Design a curved claw for a display dinosaur. Each of its two hands has a pair, and one more sits on the inner side of each shank, so a figure takes six and a year's work 120. On the hand they are glued side by side, 46 mm between centres, to a flat foam end about 88 mm wide and 69 mm deep. On the shank the claw hangs root up in a swelling of the foam: its root is centred 112 mm from the leg's middle plane, and the skin there lies about 130 mm from it. The same piece must serve left, right and leg. It is seen from a few metres, stands outdoors, and carries nothing; staff may brush against it.

One piece for six places has to be the same on both sides, so the claw is round in section and curls in a single plane. Turning it about its root suits it to either hand or to the leg.

It is 42 mm across at the root, which leaves 4 mm between the two on a hand. The root is a plain flat disc, about 1,350 mm² of glue area, with no peg, so the hand's foam needs no socket. That is enough for a claw that carries nothing, though a hard pull would tear it off. The shank's foam does need one: there the root reaches in to 112 - 21 = 91 mm from the middle plane, about 39 mm under the skin, so a bed of the claw's shape must be cut before it is glued in.

The middle line is 95 mm long and bends through 80°, a radius of 68 mm, so the hook reads from a distance. The girth falls slowly at first and then fast to a blunt tip about 6 mm across. It is printed in dark resin; 120 a year do not justify a mould.

The model, in build123d:

```python
"""Finger."""

import math
from itertools import pairwise
from build123d import *

def spot(place, *point):
    """Where a point of that frame lies."""
    return (place * Pos(*point)).position


def polar(length, angle, start=(0, 0)):
    return start[0] + length * math.cos(math.radians(angle)), start[1] + length * math.sin(math.radians(angle))


def polygon(points):
    return Face(Wire.make_polygon(points))


def faceted(lines, ends, like=None):
    """A solid whose skin runs from line to line in facets, each about as large as a big scale; simplified.
    Its creases may run like those of the lines that it lies on."""
    faces, guide = list(ends), like or lines
    for i, (near, far) in enumerate(pairwise(lines)):
        for j, ((a, b), (d, c)) in enumerate(zip(pairwise(near), pairwise(far))):
            shorter = math.dist(guide[i][j], guide[i + 1][j + 1]) < math.dist(guide[i][j + 1], guide[i + 1][j])
            faces += [(a, b, c), (a, c, d)] if shorter else [(a, b, d), (b, c, d)]
    return Solid(Shell([polygon(face) for face in faces]))


def whole_body(rings):
    return faceted([[*ring, ring[0]] for ring in rings], [rings[0], rings[-1]])


def oval(place, length, width, points):
    return [tuple(spot(place, length * x, width * y, 0)) for x, y in (polar(1, 360 * k / points) for k in range(points))]


HORN_GIRTH = (1, 1, 0.98, 0.93, 0.85, 0.74, 0.6, 0.4, 0.14)  # from root to tip


def horn(length, radius, curl, slim=0.8, root=0):
    """A tooth or claw that stands on z = 0 and curls toward +x."""
    bend = length / math.radians(curl)
    stations = [Pos(bend, 0, 0) * Rot(0, curl * k / (len(HORN_GIRTH) - 1), 0) * Pos(-bend, 0, 0) for k in range(len(HORN_GIRTH))]
    with BuildPart() as piece:
        add(whole_body([oval(place, radius * girth, radius * girth * slim, 16) for place, girth in zip(stations, HORN_GIRTH)]))
        if root:
            Cylinder(radius + 0.2, root, align=(Align.CENTER, Align.CENTER, Align.MAX))
    return piece.part


FINGER = (95, 21, 80)

result = horn(*FINGER, slim=1)
```
